Each rotor arm of our drone ends in a 30 mm thin-walled tube, held inside the body at two stations 34 mm apart. This part is the lower half of the grip at one station: 8 per drone, 800 a year.

Take the tube's axis as datum. The lower deck's inner face is 27 mm below it. The upper half of the grip comes down from above, with two M4 bolts 20 mm either side of the axis, reaching 9.8 mm below the parting face. Two more M4 bolts come up through the deck on the same lines, 8 mm into the bay. They hold a landing leg, and must hold this part before the arm is laid in.

Along the tube, 15 mm is free at the outer station.

With 200 N of lift at the rotor, less the arm's own weight, the inner station is pressed down with 2.5 kN. At the outer one, each upper bolt pulls with up to 1.3 kN. Don't crush the tube.

The bolts from above and below share two lines, so each line becomes one hole with a thread at both ends. That lets the leg's bolts fix the saddle first and the arm be clamped later.

I mill it from 6061-T6 flat bar: 50 mm wide, 10 mm thick, with a half-round seat for the tube. Tightened to 2 N m, the two upper bolts press the tube down with about 2.5 kN each. With the arm's 2.5 kN on top, the seat bears up to 7,500 / (30 × 10) = 25 MPa. In the tube's wall, 1.5 mm of 6061-T6, that makes 7,500 / (2 × 1.5 × 10) = 250 MPa at most. This is under the yield of 275 MPa, and the tube on either side of the seat helps to carry it. Below the tube, 12 mm of solid metal carries the load to the deck.

The parting face stops 0.2 mm short of the tube's axis. The halves therefore grip the tube before they can meet.

Each hole is drilled 3.3 mm right through and tapped M4 for 11 mm from either end. That covers both bolts. Even if the arm's 1.3 kN came in full on top of the 2.5 kN from tightening, an M4 would carry 3,800 / 8.78 = 430 MPa, and a class 8.8 bolt yields at 640 MPa. Between hole and seat, 3 mm of metal remains at the narrowest point.

CAD program (build123d, mm):

```python
"""Arm saddle. The lower half. The leg's bolts fix it to the lower deck before the arm is laid in; the clamp's bolts enter the same holes from above."""

from build123d import *

UP = (Align.CENTER, Align.CENTER, Align.MIN)
SIDES = (1, -1)
PITCH = {3: 0.5, 4: 0.7, 5: 0.8, 6: 1.0}
BAY_H = 54
TUBE_D = 30
CLAMP_W, CLAMP_T, CLAMP_BOLT, CLAMP_GAP, CLAMP_R = 50, 10, 20, 0.2, 2  # bolts at 2 N m leave the gap open and the tube round
CLAMP_TAP = 11


def rod(start, way, diameter, length, mode=Mode.ADD):
    """A round boss, or a hole, in the part that is being built."""
    with Locations(Plane(start, z_dir=way)):
        Cylinder(diameter / 2, length, align=UP, mode=mode)


def bore(start, way, diameter, length):
    rod(start, way, diameter, length, Mode.SUBTRACT)


def clamp_half():
    """Half of a split clamp; the tube lies along z, and the deck at +y."""
    with BuildPart() as part:
        with BuildSketch() as plan:
            with Locations((0, CLAMP_GAP)):
                Rectangle(CLAMP_W, BAY_H / 2 - CLAMP_GAP, align=(Align.CENTER, Align.MIN))
            fillet(plan.vertices(), CLAMP_R / 2)
            Circle(TUBE_D / 2, mode=Mode.SUBTRACT)
        extrude(amount=CLAMP_T / 2, both=True)
    return part.part


with BuildPart() as part:
    add(clamp_half())
    for s in SIDES:
        bore((s * CLAMP_BOLT, 0, 0), (0, 1, 0), 4 - PITCH[4], BAY_H)
        bore((s * CLAMP_BOLT, CLAMP_GAP, 0), (0, 1, 0), 4, CLAMP_TAP)
        bore((s * CLAMP_BOLT, BAY_H / 2, 0), (0, -1, 0), 4, CLAMP_TAP)

result = part.part
```
